- Holds a board-mounted F port to the tray of a cable modem, so that the solder joints don't take the cable's torque. It also earths the cable's shield.
- Datum: the port's axis, at its shoulder; x sideways, y toward the rear, z up (mm).
- Port: 3/8-32 thread, 9.525, with flats 8.6 apart at top and bottom. A 0.5 washer and a 2.4 nut, 14.7 over corners, clamp it against the shoulder.
- Tray: two upstands with front faces at y=7, from x=±5.25 to ±35, up to z=7.5. M3 screws come from behind at x=±20, z=0.
- Board: z=−7.5 to −5.9, ends at y=4, with a notch 26 wide round the port.
- Loads: 2 N·m about the axis; 100 N down at y=19.
- One per unit: 50,000 yearly.

The shoulder lies 7 mm ahead of the upstands and the nut needs the space between, so the shape is a hat. It is galvanised steel, 1.5 mm, from a progressive die, and left bare because it carries the shield's earth.

The crown rests on the shoulder. It is 22 wide outside, which fits the board's notch, and 19 inside, which clears the nut's corners. Its hole follows the thread with two flats 8.7 apart. With 0.1 mm of play the port can hardly turn before the flats catch.

The feet reach out to 54 mm overall and lie flat on the upstands, behind the board's edge. They are 15 high. At x=±20 they have 4.2 holes for pressed M3 nuts, so the screws can be driven from behind. There 2 N·m becomes 2000 / 40 = 50 N a screw. The downward load on the thread's end still needs a test.

The part in FreeCAD (millimetres):

```python
"""Coax bracket. A hat: its crown lies on the port's shoulder and leaves room for the nut, and its feet lie on the tray's two upstands.

The brief's datum, the port's axis at its shoulder, lies at (0, 31, 15.5) here; the axes point the same way.
"""

import FreeCAD as App
import Part
from FreeCAD import Vector

D = 80
REAR = D / 2
T = 1  # case sheet
COAX_X = 0
COAX_Z = 15.5
TRAY_REAR = REAR - T
CLINCH = {3: (4.2, 6.3, 1.5), 4: (5.4, 7.9, 2), 5: (6.4, 8.7, 2)}  # hole, body and height of the clinch nuts
COAX_D = 9.525
COAX_FLATS = 8.6
SHOULDER_Y = 31
BRACKET_T, BRACKET_R = 1.5, 1.2  # sheet and inside bend radius
BRACKET = (54, 15)
BRACKET_BAY = 22
BRACKET_SCREWS = [(COAX_X + s * 20, COAX_Z) for s in (-1, 1)]

end, outer, inner = BRACKET[0] / 2, BRACKET_BAY / 2, BRACKET_BAY / 2 - BRACKET_T
crown, foot = SHOULDER_Y, TRAY_REAR - T  # front of the crown, rear of the feet


def upright_edges(shape, x, y):
    """Edges along Z at (-x, y) and (x, y)."""
    return [
        e for e in shape.Edges
        if all(abs(abs(v.X) - x) < 1e-5 and abs(v.Y - y) < 1e-5 for v in e.Vertexes)
        and abs(e.Vertexes[0].X - e.Vertexes[-1].X) < 1e-5
    ]


points = [
    (-end, foot - BRACKET_T),
    (-outer, foot - BRACKET_T),
    (-outer, crown),
    (outer, crown),
    (outer, foot - BRACKET_T),
    (end, foot - BRACKET_T),
    (end, foot),
    (inner, foot),
    (inner, crown + BRACKET_T),
    (-inner, crown + BRACKET_T),
    (-inner, foot),
    (-end, foot),
]
profile = Part.makePolygon([Vector(x, y, -BRACKET[1] / 2) for x, y in points + points[:1]])
bracket = Part.Face(profile).extrude(Vector(0, 0, BRACKET[1]))

# inside of the bends, then their outside
bracket = bracket.makeFillet(
    BRACKET_R,
    upright_edges(bracket, outer, foot - BRACKET_T) + upright_edges(bracket, inner, crown + BRACKET_T),
)
bracket = bracket.makeFillet(
    BRACKET_R + BRACKET_T,
    upright_edges(bracket, outer, crown) + upright_edges(bracket, inner, foot),
)

# corners of the feet
corners = [
    e for e in bracket.Edges
    if all(abs(abs(v.X) - end) < 1e-5 for v in e.Vertexes)
    and abs(e.Vertexes[0].Z - e.Vertexes[-1].Z) < 1e-5
]
bracket = bracket.makeFillet(2, corners)
bracket = bracket.translated(Vector(COAX_X, 0, COAX_Z))

# port hole with two flats
port = Part.makeCylinder(
    COAX_D / 2 + 0.1, BRACKET_T, Vector(COAX_X, SHOULDER_Y, COAX_Z), Vector(0, 1, 0)
).common(
    Part.makeBox(
        2 * COAX_D, BRACKET_T, COAX_FLATS + 0.1,
        Vector(COAX_X - COAX_D, SHOULDER_Y, COAX_Z - (COAX_FLATS + 0.1) / 2),
    )
)

# holes for the clinch nuts
screws = [
    Part.makeCylinder(CLINCH[3][0] / 2, BRACKET_T, Vector(x, foot, z), Vector(0, -1, 0))
    for x, z in BRACKET_SCREWS
]

result = bracket.cut([port] + screws).removeSplitter()
Part.show(result)
```
